- Drives the gear that swings a tracked robot's two flippers.
- All distances from the gearmotor's front face, along its shaft.
- Motor shaft: 12 across, 48 long, with a 4 mm cross hole at 43.5. It should carry torque only. A pilot 26 across stands 1.5 out of the face.
- Mating gear: module 1.25, 56 teeth, 20 degrees, face from 16 to 40, centre distance 45.625.
- Bearings in the frame: a needle bearing without inner ring, 18 x 24 x 12, from 3 to 15; a ball bearing, 12 x 24 x 6, from 54 to 60.
- Torque: 25 N m rated, 30 N m when the slip clutch lets go, with shocks, both ways.
- Greased, inside a closed hull.
- 300 a year.

The centre distance leaves no choice of teeth: 2 x 45.625 / 1.25 - 56 = 17. At 25 N m they carry 25 / 10.6 mm = 2.4 kN over 24 mm, which presses the flanks with about 1,160 MPa. That calls for a hardened case, so I turn and hob it from 16MnCr5 and case-harden it. The teeth are 25 wide and overlap the gear by 0.5 at each end.

The pinion has journals on both sides of the teeth, to keep the motor's shaft from being bent. The 18 mm one is hard and ground, because the needles run straight on it. The other is 12.01, a light press in the ball bearing, with a shoulder of 15 against its inner ring.

The bore is 12.2, measured after hardening; it is 46.5 deep and ends 1 mm beyond the shaft. A bore of 12.0 would have no play on the 12 mm shaft: it might not slide on after hardening, and the shaft would take side force before the needles do. The needles let the pinion move 0.02 off centre, and the motor's pilot, in a hole of 26.1, can lie 0.05 off: 0.07 together, where this bore leaves 0.1 all round. Under the teeth 3 mm of steel remains. A 4 mm pin passes the torque: 30 N m / 12 mm = 2.5 kN on each end, or 200 MPa of shear.

CAD program (CadQuery, mm):

```python
"""Flipper pinion, along z; the gearmotor's front face lies at z = 34. It runs in two bearings of its own, so that the gearmotor's shaft carries torque only. stock: left on the journals for grinding."""

import math
import cadquery as cq

LEAD = 0.5  # lead-in chamfers
PIN_FIT, JOURNAL_FIT = 0.02, 0.01  # interference of the ground pin, and of the pinion in its ball bearing
SHAFT_PLAY = 0.2  # of the bore on the motor's shaft, after hardening: the needles take the side force first
STUB_D = 12
BULKHEAD_Y = 88
GEAR_MODULE, GEAR_TEETH, GEAR_WIDTH = 1.25, 17, 24
GEAR_Y = 50
PINION_TEETH_Y, PINION_PIN_Y = (GEAR_Y - 0.5, GEAR_Y + GEAR_WIDTH + 0.5), 77.5
PINION_NEEDLES_D = 18
PINION_NEEDLES_Y = 37
MOTOR_SHAFT, MOTOR_REACH = 12, 48


def polar(r, angle):
    return r * math.cos(math.radians(angle)), r * math.sin(math.radians(angle))


def gear_outline(module, teeth, z, backlash=0.12):
    """Involute teeth of 20 degrees, one of them on +x; the flanks run radially below the base circle."""
    pitch_r = module * teeth / 2
    base, root, tip = pitch_r * math.cos(math.radians(20)), pitch_r - 1.25 * module, pitch_r + module

    def involute(r):
        angle = math.acos(min(base / r, 1))
        return math.tan(angle) - angle

    def half(r):
        return math.degrees((math.pi * module / 2 - backlash) / (2 * pitch_r) + involute(pitch_r) - involute(r))

    middle = (base + tip) / 2
    outline = cq.Workplane("XY", origin=(0, 0, z)).moveTo(*polar(root, -half(base)))
    for k in range(teeth):
        a = k * 360 / teeth
        if k > 0:
            outline = outline.lineTo(*polar(root, a - half(base)))
        outline = (
            outline.lineTo(*polar(base, a - half(base)))
            .threePointArc(polar(middle, a - half(middle)), polar(tip, a - half(tip)))
            .lineTo(*polar(tip, a + half(tip)))
            .threePointArc(polar(middle, a + half(middle)), polar(base, a + half(base)))
            .lineTo(*polar(root, a + half(base)))
        )
    return outline.close()


stock = 0

d, tail, start, end = PINION_NEEDLES_D, STUB_D + JOURNAL_FIT + stock, PINION_NEEDLES_Y - 0.5, BULKHEAD_Y + 6
near, far = PINION_TEETH_Y

# turned body, from the needle journal to the ball bearing's seat
body = (
    cq.Workplane("XY", origin=(0, 0, start))
    .circle((d + stock) / 2)
    .extrude(near - start)
    .faces("<Z")
    .chamfer(LEAD)
    .faces(">Z")
    .workplane()
    .circle(d / 2)
    .extrude(BULKHEAD_Y - 2 - near)
    .faces(">Z")
    .workplane()
    .circle(15 / 2)
    .extrude(2)
    .faces(">Z")
    .workplane()
    .circle(tail / 2)
    .extrude(end - BULKHEAD_Y)
    .faces(">Z")
    .chamfer(LEAD)
)

teeth = gear_outline(GEAR_MODULE, GEAR_TEETH, near).extrude(far - near)

# bore for the motor's shaft, and the cross hole for its pin
bore = cq.Workplane("XY", origin=(0, 0, start)).circle((MOTOR_SHAFT + SHAFT_PLAY) / 2).extrude(MOTOR_REACH - 1.5)
pin_hole = cq.Workplane("YZ", origin=(-10, 0, PINION_PIN_Y)).circle((4 - PIN_FIT) / 2).extrude(20)

result = body.union(teeth).cut(bore).cut(pin_hole)
```
